The rod of an electric actuator carries 150 N between piston and tool, and at most 1.7 kN in a run onto a stop, while it slides 25 mm at up to 180 mm/s through a 16.0 mm bush and a rubber wiper, over an 8 mm screw that turns inside it. Taking the piston's front face as zero, the piston has a 15.2 mm bore to 3.5 mm deep and an M15 x 1 thread from there to 8.5 mm; at 7 mm lies the shoulder of a plastic nut, which the rod must clamp, and the nut's 11.3 mm sleeve reaches 8 mm forward from it. Against the piston's face the rod also holds a rubber ring, whose bore widens forward from 14.9 to 15.7 mm over 0.8 mm, and 40 mm ahead of that face it takes a plug threaded M10 x 1, 10.5 mm long. Yearly need: 3,000.

Wear on the outside settles the material and finish: stainless 303, turned, ground and hard-chromed to a finished 15.95 mm, which leaves 0.05 mm in the bush. A 9 mm bore runs right through. It clears the screw by 0.5 mm all round and is also the core size for M10 x 1, tapped 12.5 mm deep in front.

The rear neck is 7 mm long, so that its end meets the nut's shoulder before anything else touches. It starts with a 2 mm pilot of 15.17 mm, which centres the rod better than a thread would, followed by M15 x 1 with three turns engaged. A socket of 11.5 mm, 8.5 mm deep, takes the nut's sleeve with 0.5 mm to spare at its end. The weakest section lies there, between socket and thread root: about 45 mm², or 38 MPa at 1.7 kN.

Ahead of the neck, the outside tapers down to 15.17 mm over 0.8 mm, an undercut that keeps the rubber ring in place.

The model, in CadQuery:

```python
"""Rod. Its front end lies at z = 0 and z points to the rear, so the piston's front face is at z = 40."""

import cadquery as cq

STROKE = 25
OVERTRAVEL = 1  # at each end, before a bumper meets its face
LEAD_IN = 0.5  # chamfer of bores and thread starts
EDGE = 0.3  # chamfer of small bores, spigots and outer edges
SPIGOT_PLAY = 0.03  # taken off every spigot
FINE_PITCH = 1  # of the M10 and M15 threads, which take thread locker
COVER_LENGTH = 12
ROD_NOMINAL = 16
ROD_D = ROD_NOMINAL - 0.05
ROD_OUT = 4.5  # from the body's face, retracted
ROD_BORE = 9  # the core of M10 x 1
ROD_THREAD = 15
ROD_NECK = 7
ROD_PILOT = 2
ROD_SOCKET_D, ROD_SOCKET_DEPTH, ROD_SOCKET_EDGE = 11.5, 8.5, 0.2  # takes the nut's sleeve
END_HEAD = 4
END_THREAD = 10
END_SHANK = 10.5
PISTON_HUB = 0.8  # length of the cone that holds the bumper, a rubber ring, ahead of the rod's pilot
PISTON_MOUTH = 15.2
BUMPER = 1.5
X_ROD = END_HEAD - ROD_OUT
X_PISTON = COVER_LENGTH + OVERTRAVEL + STROKE + BUMPER
ROD_TUBE = X_PISTON - X_ROD
ROD_TAP_DEPTH = END_SHANK + 2 * FINE_PITCH
ROD_THREAD_AT = ROD_PILOT + LEAD_IN
BARB_ROOT = PISTON_MOUTH - SPIGOT_PLAY  # and the rod's pilot

length = ROD_TUBE + ROD_NECK

# half section, as (radius, z)
outside = [
    (ROD_D / 2 - EDGE, 0),
    (ROD_D / 2, EDGE),
    (ROD_D / 2, ROD_TUBE - PISTON_HUB),
    (BARB_ROOT / 2, ROD_TUBE),
    (BARB_ROOT / 2, ROD_TUBE + ROD_PILOT),
    (ROD_THREAD / 2, ROD_TUBE + ROD_THREAD_AT),
    (ROD_THREAD / 2, length - LEAD_IN),
    (ROD_THREAD / 2 - LEAD_IN, length),
]
inside = [
    (ROD_SOCKET_D / 2 + ROD_SOCKET_EDGE, length),
    (ROD_SOCKET_D / 2, length - ROD_SOCKET_EDGE),
    (ROD_SOCKET_D / 2, length - ROD_SOCKET_DEPTH),
    (ROD_BORE / 2, length - ROD_SOCKET_DEPTH),
    (ROD_BORE / 2, ROD_TAP_DEPTH),
    (END_THREAD / 2, ROD_TAP_DEPTH),
    (END_THREAD / 2, EDGE),
    (END_THREAD / 2 + EDGE, 0),
]
rod = cq.Workplane("XZ").polyline(outside + inside).close().revolve(360, (0, 0), (0, 1))

result = rod
```
